Former for the sensing coil of a small inductive sensor. It is wound by machine, then glued into a ferrite pot core and later surrounded by warm-curing resin.

- Core: central post 6 mm across; round recess 14.4 mm across and 2.7 mm deep; a 3 mm slot in its rim lets the wires out.
- The former must not stand out of the recess.
- Winding: 60 turns of litz wire, 0.2 mm across. Wire may fill at most 70% of the winding space.
- The start of the winding, at the hub, must get out to the rim without crossing the turns.
- Service from −20 to 60 °C.
- Yearly need: 5,000.

Thin flanges must stay flat under winding tension and through a warm cure, so I mould the bobbin in glass-filled PBT. One flange forms in each half of the mould, and two slides form the space between.

The bore is 6.2 mm for the 6 mm post. The outside is 14 mm, which clears the recess by 0.2 mm all round, and the height is 2.5 mm, which leaves 0.2 mm of the recess's depth for glue under the former and for scatter in the ferrite and the moulding. A height of 2.7 mm would be flush with the core at nominal size only: in a recess 0.1 mm too shallow the former would stand 0.1 mm out, which the brief forbids.

The hub is 7.9 mm across, a wall of 0.85 mm. The flanges are 0.75 mm thick at the hub and 0.7 mm at the rim, so the space opens slightly outward from 1.0 mm. That gives about 3.2 mm². The wire takes 60 × 0.031 = 1.9 mm², or 59%.

A slot 1 mm wide cuts right through one flange from hub to rim. The start lies in it, beside the turns instead of across them.

The model, in build123d:

```python
"""Bobbin."""

from functools import cache
from build123d import *

BOBBIN_D, BOBBIN_H, BOBBIN_BORE, HUB_D = 14, 2.5, 6.2, 7.9  # the height leaves 0.2 in the core's recess for glue and scatter
FLANGE_T, RIM_T = 0.75, 0.7  # at the hub and at the rim
START_SLOT = 1  # in the upper flange: the winding's start runs out through it, clear of the turns


@cache
def make_bobbin():
    with BuildPart() as bobbin:
        with BuildSketch(Plane.XZ):
            half = [(BOBBIN_BORE / 2, 0), (BOBBIN_D / 2, 0), (BOBBIN_D / 2, RIM_T), (HUB_D / 2, FLANGE_T)]
            Polygon(*half, *[(r, BOBBIN_H - z) for r, z in reversed(half)], align=None)
        revolve(axis=Axis.Z)
        with BuildSketch(Plane.XY.offset(BOBBIN_H)):
            with Locations((HUB_D / 2, 0)):
                Rectangle(BOBBIN_D, START_SLOT, align=(Align.MIN, Align.CENTER))
        extrude(amount=-FLANGE_T, mode=Mode.SUBTRACT)
    return bobbin.part


result = make_bobbin()
```
